Closes a servo's gear train, holds its upper bearings and mounts the servo. Datum: centre of the rim, z up.
- Below: plastic deck 59.5 x 29, with 0.8 mm seal cord; dowels 4.3 x 1.3 at (±26.6, -11.35). Thread-forming 2.5 mm screws at (±26.6, ±11.35) reach z = 8.1.
- Output, x = 15.5: bearing 14 x 3 at z = 13.2 to 16.2, 340 N sideways; 9 mm shaft with 1 mm O-ring; horn from z = 18.5.
- Pins at x = -0.1 and -13.9 in brass bushes, 5 x 2.1, from z = 13; up to 270 N.
- Gears: 24.7 across at x = 15.5 to z = 9.2; 23.7 at x = -0.1 to 0.6, 21.1 to 12.6 and 7.6 to 12.9; 22.8 at x = -13.9 to 3, 15 to 4.2, 12.4 to 9.2 and 8.9 to 12.9.
- A 3 mm stop pin, 8.5 from the output axis, z = 6 to 12, must stop at ±95 degrees; 440 N.
- Frame: opening 60.5 x 30, face at z = 4.2; 6.1 mm grommets on 68 x 18.2.
- Wet. 20,000 a year.

One moulding in PA6-GF30 holds all upper seats in one tool half, which keeps the three axes true to each other.

The bearing is pressed 0.06 mm tight into a full ring and stops on a shoulder. Above it lies a 10.6 mm gland that squeezes the shaft's O-ring by 19%. The bushes sit in one long boss, 8 mm wide, that hangs from the roof. The walls there are 1.5 mm.

One dowel has a round seat and the other a slot, 0.3 mm longer than wide, so that different shrinkage of cover and deck cannot jam them. Two posts with round seats catch the stop pin over 2 mm of its length, below its chamfer: 440 / (2.65 x 2) = 83 MPa, bearable for a rare event.

The tabs are 3.8 mm thick, cored out by 2 mm underneath between their holes, with two ribs on top. The ends below the tabs lean in toward the rim, because the mould parts at the tabs there.

CAD program (build123d, mm):

```python
"""Gear cover."""

import math
from collections import namedtuple
from build123d import *

LENGTH, WIDTH, CORNER_R, EDGE_R = 59.5, 29, 0.6, 0.25
BASE_H, SLEEVE_H, DECK_H = 5.7, 27, 3.7
SLEEVE_Z = BASE_H
DECK_Z = SLEEVE_Z + SLEEVE_H
COVER_Z = DECK_Z + DECK_H
DRAFT = 1
CORE_DRAFT = 0.6
WALL = 1.5
INNER_R = 0.5
LEAD_IN = 0.3
SCREW_INSET = 3.15
SCREW_GRID = LENGTH - 2 * SCREW_INSET, WIDTH - 2 * SCREW_INSET, 2, 2
SCREW_PITCH = 0.8
SCREW_HOLE, SCREW_PILOT = 2.7, 2.15
DOWEL_D = 4.3
DOWEL_CHAMFER = 0.2
DOWEL_SEAT_H = 1.5
COVER_DOWEL_PLAY = 0.05
ROUND_DOWEL, SLOT_DOWEL = [(end * SCREW_GRID[0] / 2, -SCREW_GRID[1] / 2) for end in (-1, 1)]  # the cover's two dowels: a round seat beside the far pin, a slot at the output end
DOWEL_SLOT = 0.3  # between the slot's centres; it takes up what deck and cover shrink differently
Outline = namedtuple("Outline", "end side corner radius")  # eight sides: how far inside the case's ends and sides, how far inside the screws' axes, and the corners' radius
COVER_ROOM = Outline(1.6, 1.6, 3.1, 1.5)
Gear = namedtuple("Gear", "module teeth shift thinning")  # a mesh's backlash is the sum of its thinnings; the wheel takes most of it, so that the pinion keeps its tips
PINION_1, WHEEL_2 = Gear(0.4, 13, 0.5, 0.02), Gear(0.4, 56, -0.5, 0.06)
PINION_3, OUTPUT_WHEEL = Gear(0.6, 12, 0.4, 0.015), Gear(0.6, 40, -0.4, 0.045)
OUTPUT_X = 15.5
MIDDLE_X = OUTPUT_X - PINION_3.module * (PINION_3.teeth + OUTPUT_WHEEL.teeth) / 2
MOTOR_X = MIDDLE_X - PINION_1.module * (PINION_1.teeth + WHEEL_2.teeth) / 2  # the far pin stands above the motor
HUB_PROUD = 0.1
BUSH_D = 5
BUSH_L = 2.1
BUSH_PRESS = 0.05
BUSH_BOSS_D = 8
COVER_BUSH_Z = 49.4
Bearing = namedtuple("Bearing", "bore d width ring")
UPPER_BEARING, LOWER_BEARING = Bearing(9, 14, 3, 0.65), Bearing(7, 14, 3.5, 0.9)  # sizes 679 and 687
COVER_PRESS = 0.06
OUTPUT_FLOAT = 0.2
OUTPUT_Z = 37.5
RELIEF_H = 0.3
STOP_D = 3
STOP_RADIUS = 8.5
STOP_ANGLE = 95
FOOT_Z = LOWER_BEARING.width + RELIEF_H
SHAFT_Z = OUTPUT_Z + FOOT_Z
SHOULDER_H = 8.1
SHAFT_GLAND_D = 10.6
SHAFT_GLAND_H = 1.2
ROOF_H, NOSE_H, SLOPE_X, BEVEL = 14.8, 10, -14.7, 2.4
PAD_H, PAD_X0, PAD_X1, PAD_W, PAD_LEAN, PAD_SIDE_LEAN = 16.3, -25.3, -8.1, 24.6, 19, 3
PLATFORM_H, PLATFORM_X, PLATFORM_W, PLATFORM_D, PLATFORM_LEAN = 16.1, -5, 11.4, 22.4, 5
BOSS_STEPS = (20, 17.1), (17.2, 18)  # diameter, height
MARK_D, MARK_DEPTH = 4.4, 0.1  # round mark over the middle pin
SHAFT_HOLE = 9.3
TAB_SPAN, TAB_Z, TAB_T = 75.3, 4.2, 3.8
MOUNT_GRID, MOUNT_D, MOUNT_SLOT = (68, 18.2, 2, 2), 6.1, 3.4  # giant-scale servo mounting, for rubber grommets
RIB_PITCH, RIB_W, RIB_H, RIB_END = 6.2, 1, 1, 33.5
POCKET_X, POCKET_SIZE, POCKET_DEPTH = 33.3, (4, 7.8), 2  # cored out under each tab, between its holes
PILOT_DEPTHS = 9, 12  # motor end, output end
STOP_POST_T, STOP_POST_Y, STOP_POST_Z, STOP_SEAT = 4.4, 7.2, 9.7, 1  # stop posts, each with a round seat for the pin
LOW = Align.CENTER, Align.CENTER, Align.MIN
HIGH = Align.CENTER, Align.CENTER, Align.MAX


def slope(degrees):
    return math.tan(math.radians(degrees))


def polar(radius, radians):
    return radius * math.cos(radians), radius * math.sin(radians)


def level(z):
    return Plane.XY.offset(z)


def half_section(points):
    """The (r, z) outline of a round piece, to be revolved about Z."""
    with BuildSketch(Plane.XZ) as section:
        with BuildLine():
            Polyline(*points, close=True)
        make_face()
    return section.sketch


def octagon(outline, z=0):
    with BuildSketch(level(z)) as plan:
        Rectangle(LENGTH - 2 * outline.end, WIDTH - 2 * outline.side)
        chamfer(plan.vertices(), 2 * SCREW_INSET + outline.corner * math.sqrt(2) - outline.end - outline.side)
        fillet(plan.vertices(), outline.radius)
    return plan.sketch


def pad_outline(z, inset):
    drop = PAD_H - z
    x0, x1 = PAD_X0 - drop * slope(PAD_LEAN) + inset, PAD_X1 + drop * slope(PAD_SIDE_LEAN) - inset
    with BuildSketch(level(z)) as outline:
        with Locations(((x0 + x1) / 2, 0)):
            RectangleRounded(x1 - x0, PAD_W + 2 * (drop * slope(PAD_SIDE_LEAN) - inset), CORNER_R)
    return outline.sketch


def gear_room():
    """The gear cover's inside."""
    with BuildPart(mode=Mode.PRIVATE) as room:
        extrude(roof_profile(WALL), WIDTH, both=True)
        loft([pad_outline(NOSE_H - WALL, WALL), pad_outline(PAD_H - WALL, WALL)])
        extrude(octagon(COVER_ROOM), PAD_H, taper=CORE_DRAFT, mode=Mode.INTERSECT)
    return room.part


def roof_profile(inset):
    end, turn = LENGTH / 2, inset / 2
    with BuildSketch(Plane.XZ) as side:
        Polygon((-end, 0), (end, 0), (end, ROOF_H - BEVEL - inset - turn), (end - BEVEL - turn, ROOF_H - inset), (SLOPE_X, ROOF_H - inset), (-end, NOSE_H - inset), align=None)
    return side.sketch


ceiling, bush_z, bearing_z = ROOF_H - WALL, COVER_BUSH_Z - COVER_Z, SHAFT_Z + SHOULDER_H - COVER_Z
with BuildPart() as cover:
    # skirt: the sides lean in toward the roof, but the ends, which lie under the tabs, lean in toward the rim
    with BuildSketch():
        RectangleRounded(LENGTH, WIDTH, CORNER_R)
    extrude(amount=TAB_Z, taper=-DRAFT)
    with BuildSketch():
        Rectangle(TAB_SPAN, WIDTH)
    extrude(amount=TAB_Z, taper=DRAFT, mode=Mode.INTERSECT)
    # mounting tabs
    with BuildSketch(level(TAB_Z)):
        RectangleRounded(TAB_SPAN, WIDTH - 2 * TAB_Z * slope(DRAFT), CORNER_R)
    extrude(amount=TAB_T, taper=DRAFT)
    # roof, with blended edges
    with BuildPart() as roof:
        with BuildSketch():
            RectangleRounded(LENGTH, WIDTH, CORNER_R)
        extrude(amount=ROOF_H, taper=DRAFT)
        extrude(roof_profile(0), WIDTH, both=True, mode=Mode.INTERSECT)
        fillet(roof.edges().filter_by(lambda edge: edge.bounding_box().min.Z > TAB_Z), EDGE_R)
        split(bisect_by=level(TAB_Z + TAB_T))
    # the tabs' holes, pockets and ribs
    with BuildSketch(level(TAB_Z + TAB_T)):
        with GridLocations(*MOUNT_GRID):
            Circle(MOUNT_D / 2)
        with GridLocations(TAB_SPAN, *MOUNT_GRID[1:]):
            Rectangle(TAB_SPAN - MOUNT_GRID[0], MOUNT_SLOT)
    extrude(amount=-TAB_T, taper=DRAFT, mode=Mode.SUBTRACT)
    with BuildSketch(level(TAB_Z)):
        with GridLocations(2 * POCKET_X, 0, 2, 1):
            RectangleRounded(*POCKET_SIZE, INNER_R)
    extrude(amount=POCKET_DEPTH, taper=DRAFT, mode=Mode.SUBTRACT)
    with BuildPart() as ribs:
        with BuildSketch(level(TAB_Z + TAB_T)):
            with GridLocations(0, RIB_PITCH, 1, 2):
                SlotOverall(2 * RIB_END, RIB_W)
        extrude(amount=RIB_H, taper=PLATFORM_LEAN)
        fillet(ribs.edges().group_by(Axis.Z)[-1], EDGE_R)
    # label pad
    loft([pad_outline(NOSE_H, 0), pad_outline(PAD_H, 0)])
    fillet(cover.edges().group_by(Axis.Z)[-1], EDGE_R)
    # platform over the middle pin, run tangent into the output boss
    with BuildSketch(level(ROOF_H)) as platform:
        corner = Vector(PLATFORM_X - OUTPUT_X, PLATFORM_W / 2)
        x, y = polar(PLATFORM_D / 2, math.atan2(corner.Y, corner.X) - math.acos(PLATFORM_D / 2 / corner.length))
        with BuildLine():
            Polyline((OUTPUT_X + x, y), (PLATFORM_X, PLATFORM_W / 2), (PLATFORM_X, -PLATFORM_W / 2), (OUTPUT_X + x, -y))
            ThreePointArc((OUTPUT_X + x, -y), (OUTPUT_X + PLATFORM_D / 2, 0), (OUTPUT_X + x, y))
        make_face()
        fillet(platform.vertices().group_by(Axis.X)[0], CORNER_R)
    extrude(amount=PLATFORM_H - ROOF_H, taper=PLATFORM_LEAN)
    fillet(cover.faces(Select.LAST).sort_by(Axis.Z)[-1].edges(), EDGE_R)
    foot = PLATFORM_H
    for d, top in BOSS_STEPS:
        with BuildSketch(level(foot)):
            with Locations((OUTPUT_X, 0)):
                Circle(d / 2)
        extrude(amount=top - foot, taper=PLATFORM_LEAN)
        fillet(cover.edges().group_by(Axis.Z)[-1], EDGE_R)
        foot = top
    with Locations((MIDDLE_X, 0, PLATFORM_H)):
        Cylinder(MARK_D / 2, MARK_DEPTH, align=HIGH, mode=Mode.SUBTRACT)
    # gear room, pin bosses and stop posts
    add(gear_room(), mode=Mode.SUBTRACT)
    with BuildSketch(level(PAD_H - WALL)):
        with Locations(((MOTOR_X + MIDDLE_X) / 2, 0)):
            SlotCenterToCenter(MIDDLE_X - MOTOR_X, BUSH_BOSS_D)
    extrude(amount=bush_z + HUB_PROUD - PAD_H + WALL, taper=DRAFT)
    with Locations((OUTPUT_X, 0, ceiling)):
        Cylinder(UPPER_BEARING.d / 2 + WALL, ceiling - bearing_z, align=HIGH)
    with BuildSketch(level(ceiling)):
        (x, y), reach = polar(STOP_RADIUS, math.radians(STOP_ANGLE)), WIDTH / 2 - WALL / 2
        with Locations((OUTPUT_X + x - STOP_D / 2 + STOP_SEAT - STOP_POST_T / 2, 0)), GridLocations(0, STOP_POST_Y + reach, 1, 2):
            Rectangle(STOP_POST_T, reach - STOP_POST_Y)
        with Locations((OUTPUT_X + x, 0)), GridLocations(0, 2 * y, 1, 2):
            Circle(STOP_D / 2, mode=Mode.SUBTRACT)
    extrude(amount=STOP_POST_Z - ceiling, taper=CORE_DRAFT)
    # seats of bushes, bearing, shaft seal and dowels, and pilot holes of the case screws
    with Locations((MOTOR_X, 0, bush_z), (MIDDLE_X, 0, bush_z)):
        Cylinder((BUSH_D - BUSH_PRESS) / 2, BUSH_L, align=LOW, mode=Mode.SUBTRACT)
        Cone(BUSH_D / 2 + LEAD_IN, BUSH_D / 2 - LEAD_IN, 2 * LEAD_IN, align=LOW, mode=Mode.SUBTRACT)
    seat, shoulder = (UPPER_BEARING.d - COVER_PRESS) / 2, bearing_z + UPPER_BEARING.width + OUTPUT_FLOAT
    bore = [(0, bearing_z), (seat + LEAD_IN, bearing_z), (seat, bearing_z + LEAD_IN), (seat, shoulder), (SHAFT_GLAND_D / 2 + LEAD_IN, shoulder), (SHAFT_GLAND_D / 2, shoulder + LEAD_IN / 2),
            (SHAFT_GLAND_D / 2, shoulder + SHAFT_GLAND_H), (SHAFT_HOLE / 2, shoulder + SHAFT_GLAND_H), (SHAFT_HOLE / 2, foot), (0, foot)]
    revolve(Pos(OUTPUT_X, 0) * half_section(bore), Axis((OUTPUT_X, 0, 0), (0, 0, 1)), mode=Mode.SUBTRACT)
    socket = (DOWEL_D + COVER_DOWEL_PLAY) / 2
    with BuildSketch():
        with Locations(ROUND_DOWEL):
            Circle(socket)
        with Locations(SLOT_DOWEL):
            SlotCenterToCenter(DOWEL_SLOT, 2 * socket)
    extrude(amount=DOWEL_SEAT_H, mode=Mode.SUBTRACT)
    with Locations(ROUND_DOWEL, SLOT_DOWEL):
        Cone(socket + DOWEL_CHAMFER, socket - DOWEL_CHAMFER, 2 * DOWEL_CHAMFER, align=LOW, mode=Mode.SUBTRACT)
    for end, depth in zip((-1, 1), PILOT_DEPTHS):
        with Locations((end * SCREW_GRID[0] / 2, 0)), GridLocations(0, SCREW_GRID[1], 1, 2):
            Cone(SCREW_PILOT / 2, SCREW_PILOT / 2 - depth * slope(CORE_DRAFT), depth, align=LOW, mode=Mode.SUBTRACT)
            Cylinder(SCREW_HOLE / 2, DOWEL_SEAT_H, align=LOW, mode=Mode.SUBTRACT)
            with Locations((0, 0, DOWEL_SEAT_H)):
                Cone(SCREW_HOLE / 2, SCREW_PILOT / 4, SCREW_PITCH, align=LOW, mode=Mode.SUBTRACT)

result = cover.part
```
